Each of these arms carries one motor of a small hexacopter, which pulls up with 5 N. With the motor axis as datum and +x outward, M3 fasteners clamp the arm between two 1.5 mm plates at (-84.5, 5.5), (-84.5, -5.5) and (-98.5, 0) mm. The motor needs 7 mm clear at its shaft and is held by M3 screws at 16 mm along and 19 mm across the arm, M2 screws at 12 and 16 mm, or three screws up to M2.5 on a 16 mm circle. A speed controller is tied along the arm. Arms break in crashes, so a new one must slide in along its length between the plates, and it must be cheap and light. For assembly, pins have to hold its heading. Output is 8,000 a year, used outdoors in dry weather.

Bending at the clamp decides the section. The moment there is 5 x 84.5 = 422 N mm. The arm is 21.1 mm wide at the two outer holes, 14.7 mm net, and at 3 mm thick it sees 422 / (14.7 x 3² / 6) = 19 MPa, which is low for FR4. Stiffness is the reason not to go thinner: the tip bends about 1.2 mm now and would bend about 4 mm at 2 mm thick.

A flat FR4 part, drilled and routed, is cheap enough to break. The shank widens from 16.7 mm at the neck toward the clamp, as the moment grows. Behind the two outer holes the root narrows to a rounded point round the third.

Four slots in the paddle take both four-screw motor patterns, and two 3 mm holes complete the three-screw circle. The thinnest web between them is 0.9 mm. A 3 mm hole in the shank and the 7 mm shaft hole take the assembly pins.

CAD program (CadQuery, mm):

```python
"""Long arm."""

import cadquery as cq

ARM_T = 3
SCREW_HOLE_D = 3.2  # M3; friction in the clamped stack keeps an arm from rocking
CORNER_R = 1.2  # just over the radius of a 2 mm router bit
LONG_REACH = 84.5
PADDLE_TIP = 17.8
PADDLE_FRONT, PADDLE_BACK = (9.5, 13.5), (-12, 14.2)
NECK, NECK_R = (-18, 8.3), 4
ARM_ROOT_HALF_W = 10.7
BOLT_PITCH, BOLT_APEX = 11, 14
ROOT_HEEL, ROOT_POINT, ROOT_R = 5, 26, 6  # pointed root behind the bolt pair
SHAFT_HOLE_D = 7
MOTOR_SLOT_IN, MOTOR_SLOT_OVER = 13, 0.4  # the slots run from this spacing to a little past the motor's
MOTOR_ALONG, MOTOR_ACROSS = 16, 19  # motor base 16 x 19 M3; the slots also take 12 x 16 M2
MOTOR_THIRD = 120  # two holes complete a circle of 16 for three screws, M2.5 at most
SMALL_HOLE_D, SHANK_HOLE_X = 3, -28


def root_holes(reach):
    """The bolt pair and the apex hole of an arm."""
    return [(-reach, BOLT_PITCH / 2), (-reach, -BOLT_PITCH / 2), (-reach - BOLT_APEX, 0)]


reach = LONG_REACH

side = [PADDLE_FRONT, PADDLE_BACK, NECK, (-reach - ROOT_HEEL, ARM_ROOT_HALF_W)]
outline = side + [(-reach - ROOT_POINT, 0)] + [(x, -y) for x, y in reversed(side)]

piece = (
    cq.Workplane("XY")
    .polyline(outline)
    .threePointArc((PADDLE_TIP, 0), PADDLE_FRONT)
    .close()
    .extrude(ARM_T)
)
for x, radius in ((PADDLE_FRONT[0], CORNER_R), (PADDLE_BACK[0], CORNER_R), (NECK[0], NECK_R), (-reach - ROOT_HEEL, ROOT_R), (-reach - ROOT_POINT, ROOT_R)):
    piece = piece.edges("|Z").filter(lambda e: abs(e.Center().x - x) < 0.01).fillet(radius)

for pattern, angle in ((MOTOR_ALONG, 0), (MOTOR_ACROSS, 90)):
    piece = (
        piece.polarArray((pattern + MOTOR_SLOT_OVER + MOTOR_SLOT_IN) / 4, angle, 360, 2)
        .slot2D((pattern + MOTOR_SLOT_OVER - MOTOR_SLOT_IN) / 2 + SCREW_HOLE_D, SCREW_HOLE_D)
        .cutThruAll()
    )

result = (
    piece.pushPoints([(0, 0)])
    .circle(SHAFT_HOLE_D / 2)
    .cutThruAll()
    .polarArray(MOTOR_ALONG / 2, MOTOR_THIRD, MOTOR_THIRD, 2)
    .circle(SMALL_HOLE_D / 2)
    .cutThruAll()
    .pushPoints([(SHANK_HOLE_X, 0)])
    .circle(SMALL_HOLE_D / 2)
    .cutThruAll()
    .pushPoints(root_holes(reach))
    .circle(SCREW_HOLE_D / 2)
    .cutThruAll()
)
```
